This is the roof of a push-together toy jeep, and it also carries the batteries. X runs forward along the midline.

The flanks are 2.5 mm boards with inner faces 20 mm either side. Each has two slots for 7.5 x 2.5 mm tabs, centred at X -43 and 9.5. From below, a motor keeper pushes a tab 7.5 mm wide into the roof at X -31 to -28.5. From above, a lamp bar does the same at X 19.8 to 22.3. Both are on the midline and 2.5 mm long.

A battery holder, 58 x 32.6 mm and centred at X -11.8, is taped on top. Two 1.4 mm leads leave its rear wall 12 mm either side of the midline and must get down into the cabin.

A child's hand may press on the holder with 100 N. No glue in the body joints. 30,000 a year, for indoor use.

The hand decides the joints. With 100 N at X -11.8, each front tab carries 30 N, which over 7.5 x 2.5 mm is 1.6 MPa in shear. Plywood of 2.5 mm takes that easily. How far the sheet bends between its four tabs is less certain and needs a load test.

The board is laser cut, 81.2 mm long and 40 mm wide, so it fills the space between the flanks. The tabs pass right through them and stand 1 mm proud, which makes it easy to see that they are home.

Two cross slots take the keeper and the lamp bar. Each has a pair of ribs that bite 0.15 mm into the tab. The front edge runs 2.5 mm past the lamp bar, so that its slot stays closed all round.

Two 4 mm holes at X -50.5, behind the holder and 15.5 mm either side, let the leads down with room to bend.

CAD program (OpenSCAD, mm):

```openscad
// Roof.

$fn = 96;

PLY = 2.5;
GRIP = 0.05;  // a slot is this much smaller than its tab; PLY and the kerf are set from a test joint for each batch of sheets
CRUSH_R = 0.8;
CRUSH = 0.15;  // two ribs in a slot each bite this deep, so that it grips through the scatter of cut and sheet
SLOT = PLY - GRIP;
TAB = 7.5;
PROUD = 1.0;  // tabs stand out of their slots
REAR_X = -37.0;
LEAD_IN = 0.3;
INNER_Y = 20.0;
OUTER_Y = INNER_Y + PLY;
TABS_SPAN = 2 * (OUTER_Y + PROUD);
ROOF_REAR = -56.4;
ROOF_FRONT = 24.8;
ROOF_TABS_X = [-43.0, 9.5];
LEAD_HOLE_X = -50.5;
LEAD_HOLE_Y = 15.5;
LEAD_HOLE = 4.0;
LAMP_BAR_X = 19.8;
KEEPER_X = REAR_X + 6.0;

module crush_ribs(across) {
    for (side = [-1, 1])
        translate([side * (across / 2 + CRUSH_R - CRUSH), 0])
            circle(CRUSH_R);
}

// Runs along y, with a lead-in at both ends.
module tab(length) {
    hull() {
        square([TAB, length - 2 * LEAD_IN], center = true);
        square([TAB - 2 * LEAD_IN, length], center = true);
    }
}

// Takes a tab whose width lies along x.
module slot() {
    difference() {
        square([TAB - GRIP, SLOT], center = true);
        crush_ribs(TAB);
    }
}

module roof() {
    linear_extrude(PLY)
        difference() {
            union() {
                translate([ROOF_REAR, -INNER_Y])
                    square([ROOF_FRONT - ROOF_REAR, 2 * INNER_Y]);
                for (x = ROOF_TABS_X)
                    translate([x, 0])
                        tab(TABS_SPAN);
            }
            for (x = [LAMP_BAR_X, KEEPER_X])
                translate([x + PLY / 2, 0])
                    rotate(90)
                        slot();
            for (side = [-1, 1])
                translate([LEAD_HOLE_X, side * LEAD_HOLE_Y])
                    circle(LEAD_HOLE / 2);
        }
}

roof();
```
